- Holds down two folded motor pods and frees both at one press on the flank. Datum: body centre, underside z = 0; the flank is at x 27.
- Flank opening: 20.3 mm long, centred on y = 0, its top at z 7.8.
- Pods hinge at x 27, y ±45 and fold inward along lines 20° from x, toward the middle. Each has a lip at z 3.0 that ends 13.7 mm from its hinge. It pushes up with 0.6 N.
- Beside each lip lies a 6 mm motor can, axis at z 4.6, not to be touched.
- Stops in the body: outward at x 22.2, y ±10.2 to ±11.3; inward at x 17.4, y ±30 for the arms and at x 19.7, y ±3.5 for the pad.
- Guides leave z 3.0 to 6.5 free. A snap hook reaches x 17.6 at y ±22.
- Return spring: 3 mm in diameter, axis at y 0, z 6.15, seated at x 18.9.
- Stroke: 1.4 mm at the lips, 2 mm at the finger. A hard squeeze is 30 N.
- 200,000 a year.

One moulding joins the finger pad to both catches, so they release together. Acetal slides on the guides without grease, and its arms can flex a little. If one tooth sticks, the pad's extra 0.6 mm still draws it out.

The pad is 20 mm long and 6.4 mm high, flush with the flank. The arms are 3.4 x 3.3 mm, cored to 1.2 mm walls from y 7.5 to 19.7 to save weight and avoid sink marks there. Farther out they are solid, up to 3.4 x 3.3 mm, and can sink or hold voids; a sink there is out of sight and only adds a little play in the guides. A shallow relief clears the snap hook at full stroke.

Each tooth overlaps its lip by 0.7 mm, so it lets go after about 0.75 mm of stroke. A ramp on top lets the pod click in. The tooth's underside is at z 3.3, so the lip has passed it before the pod is fully down. Its tip is shaped to follow the motor can.

The spring pushes on to a pip behind the pad. The bar is symmetrical about its middle, so a half turn fits it to the other flank.

CAD program (CadQuery, mm):

```python
"""Latch bar. Pad, two stiff cored arms and their teeth; the same piece serves both sides."""

import math
import cadquery as cq

MOTOR_X, MOTOR_Y = 27, 45
SWEEP = 20  # each pod folds along a line swung this far from x
PIN_Z = 4.6
TOP = 8.7
RIB_DRAFT, PLAY = 0.6, 0.15
MOTOR_D = 6
LATCH_TRAVEL = 1.4
LATCH_Z = (3.1, 6.4)
LATCH_PLAY = 0.1
PAD_X = 27
PAD_HALF = 10
PAD_T = 1.3
PAD_Z = (1.2, 7.6)
ARM_X, ARM_T, ARM_ROOT_Y, ARM_KNEE_Y, ARM_END_Y, WEB_X, WEB_T = 22.2, 3.4, (4.3, 6.9), 27, 31.4, 21.7, 1.2
ARM_RELIEF = (0.7, 20.7, 23.3)
BLOCK_U, BLOCK_V = (-13.5, -10.7), (-6, -4.75)
TOOTH_U, TOOTH_NOSE, TOOTH_ROOT_V, TOOTH_CLEAR = (-14.2, -13), 0.2, -4.45, 0.25
TOOTH_LIFT = 0.2  # the pod's lip passes under the tooth before the motor lands in its saddle
TOOTH_LOW = LATCH_Z[0] + TOOTH_LIFT
TOOTH_TOP = TOOTH_LOW + TOOTH_NOSE + TOOTH_U[1] - TOOTH_U[0]
RETURN_D = 3
RETURN_Z = 6.15
PIP = (2.45, 1, 1.5)
RETURN_SEAT = RETURN_D / 2 + PLAY
SIN, COS = math.sin(math.radians(SWEEP)), math.cos(math.radians(SWEEP))


def plan(u, v):
    """x and y of a point that lies u outward along the folding line from the hinge at x 27, y 45, and v across that line, toward +y."""
    return MOTOR_X + u * COS - v * SIN, MOTOR_Y + u * SIN + v * COS


def outline(corners, z, inset=0.0):
    """A closed wire at height z through corners (x, y) or (x, y, radius), anticlockwise, set in by inset."""
    points, ends = [cq.Vector(*c[:2]) for c in corners], []
    for before, point, after, corner in zip(points[-1:] + points, points, points[1:] + points[:1], corners):
        come, go = (point - before).normalized(), (after - point).normalized()
        turn = math.atan2(come.cross(go).z, come.dot(go))
        point = point + cq.Vector(-come.y - go.y, come.x + go.x) * (inset / (1 + come.dot(go)))
        radius = max(corner[2] - inset * math.copysign(1, turn), 0.4) if len(corner) > 2 else 0
        reach = radius * math.tan(abs(turn) / 2)
        ends.append((point - come * reach, point + go * reach))
    wire = cq.Workplane("XY", origin=(0, 0, z)).moveTo(ends[0][1].x, ends[0][1].y)
    for a, b in ends[1:] + ends[:1]:
        wire = wire.lineTo(a.x, a.y)
        if (b - a).Length > 1e-6:
            wire = wire.tangentArcPoint((b.x, b.y), relative=False)
    return wire.close()


def drafted(corners, z0, z1, angle=RIB_DRAFT):
    """The outline raised from z0 to z1; it narrows on the way by the draft angle, or widens if that is negative."""
    inset = abs(z1 - z0) * math.tan(math.radians(angle))
    return cq.Workplane(obj=cq.Solid.makeLoft([outline(corners, z0).val(), outline(corners, z1, inset).val()], True))


def pip_window():
    """The opening in the latch bar's web, through which the mould forms the underside of the spring's pip."""
    back = PAD_X - PAD_T
    x0, x1, y = back - PIP[2] - 0.2, back + 0.03, PIP[1] / 2
    return drafted([(x0, -y), (x1, -y), (x1, y), (x0, y)], RETURN_Z, LATCH_Z[0] - 1, -RIB_DRAFT)


inner, back, side = ARM_X - ARM_T, PAD_X - PAD_T, PAD_HALF + PLAY - LATCH_PLAY
(low, high), (heel, nose), (relief, relief_start, relief_end) = LATCH_Z, TOOTH_U, ARM_RELIEF
arm = [(back + 0.3, RETURN_SEAT), (back + 0.3, side), (ARM_X, side, 0.4), (ARM_X, ARM_KNEE_Y, 3), plan(BLOCK_U[1], BLOCK_V[1]), plan(BLOCK_U[0], BLOCK_V[1]), plan(BLOCK_U[0], BLOCK_V[0]),
       (inner, ARM_END_Y, 1), (inner, relief_end + 1), (inner + relief, relief_end, 1), (inner + relief, relief_start, 1), (inner, relief_start - 1),  # passes a hook of the cover
       (inner, ARM_ROOT_Y[1], 1), (WEB_X, ARM_ROOT_Y[0], 1), (WEB_X, RETURN_SEAT)]
core = [(WEB_X + WEB_T, RETURN_SEAT + WEB_T), (back, RETURN_SEAT + WEB_T), (back, side - WEB_T), (WEB_X + WEB_T, side - WEB_T)]
groove = [(inner + WEB_T, ARM_ROOT_Y[1] + 0.6), (ARM_X - WEB_T, ARM_ROOT_Y[1] + 0.6), (ARM_X - WEB_T, relief_start - 1), (inner + WEB_T, relief_start - 1)]
# The tooth's tip follows the motor can, toward which it moves a little as the pad is pressed.
tip = [(-math.sqrt((MOTOR_D / 2 + TOOTH_CLEAR) ** 2 - (PIN_Z - z) ** 2) - LATCH_TRAVEL * SIN, z) for z in (TOOTH_LOW, (TOOTH_LOW + TOOTH_TOP) / 2, TOOTH_TOP)]
ramp = [(heel, TOOTH_LOW), (nose, TOOTH_LOW), (nose, TOOTH_LOW + TOOTH_NOSE), (heel, TOOTH_TOP)]
tooth = (
    cq.Workplane("XZ").polyline(ramp).close().extrude(0.1 - TOOTH_ROOT_V)
    .intersect(
        cq.Workplane("YZ", origin=(heel - 1, 0, 0))
        .polyline([(BLOCK_V[0], TOOTH_LOW), *tip, (BLOCK_V[0], TOOTH_TOP)]).close()
        .extrude(nose - heel + 2)
    )
)
root = [(heel, TOOTH_ROOT_V), (heel, TOOTH_ROOT_V - 0.2), (BLOCK_U[0] + 0.1, BLOCK_V[1] - 0.3), (nose + 0.6 * COS / SIN, TOOTH_ROOT_V - 0.6), (nose, TOOTH_ROOT_V)]
tooth = (
    tooth.union(cq.Workplane("XY", origin=(0, 0, low)).polyline(root).close().extrude(TOOTH_TOP - low))
    .rotate((0, 0, 0), (0, 0, 1), SWEEP)
    .translate((MOTOR_X, MOTOR_Y, 0))
)
pad = [(back, -PAD_HALF), (PAD_X, -PAD_HALF, 0.5), (PAD_X, PAD_HALF, 0.5), (back, PAD_HALF)]

bar = drafted(arm, low, high)
for pocket in (core, groove):  # coring
    bar = bar.cut(outline([(*c, 0.4) for c in pocket], high).extrude(low + WEB_T - high))
bar = bar.union(tooth)  # with the ramp on which the pod clicks in
# web under the return spring
web = cq.Workplane("XY", origin=(WEB_X, 0, low)).box(back + 0.3 - WEB_X, RETURN_SEAT + 0.3, WEB_T, centered=False)
bar = bar.union(web).mirror("XZ", union=True)
bar = bar.cut(pip_window())
for z in PAD_Z:
    bar = bar.union(drafted(pad, low, z))
# the return spring is pushed on this pip and stays there
pip = (
    cq.Workplane("XY", origin=(back + 0.2, 0, RETURN_Z))
    .polyline([(0, 0), (0, PIP[0] / 2), (0.3 - PIP[2], PIP[0] / 2), (-PIP[2] - 0.2, PIP[0] / 2 - 0.4), (-PIP[2] - 0.2, 0)])
    .close()
    .revolve(360, (0, 0), (1, 0))
    .intersect(cq.Workplane("XY").box(3 * PAD_X, PIP[1], 3 * TOP))
)

result = bar.union(pip)
```
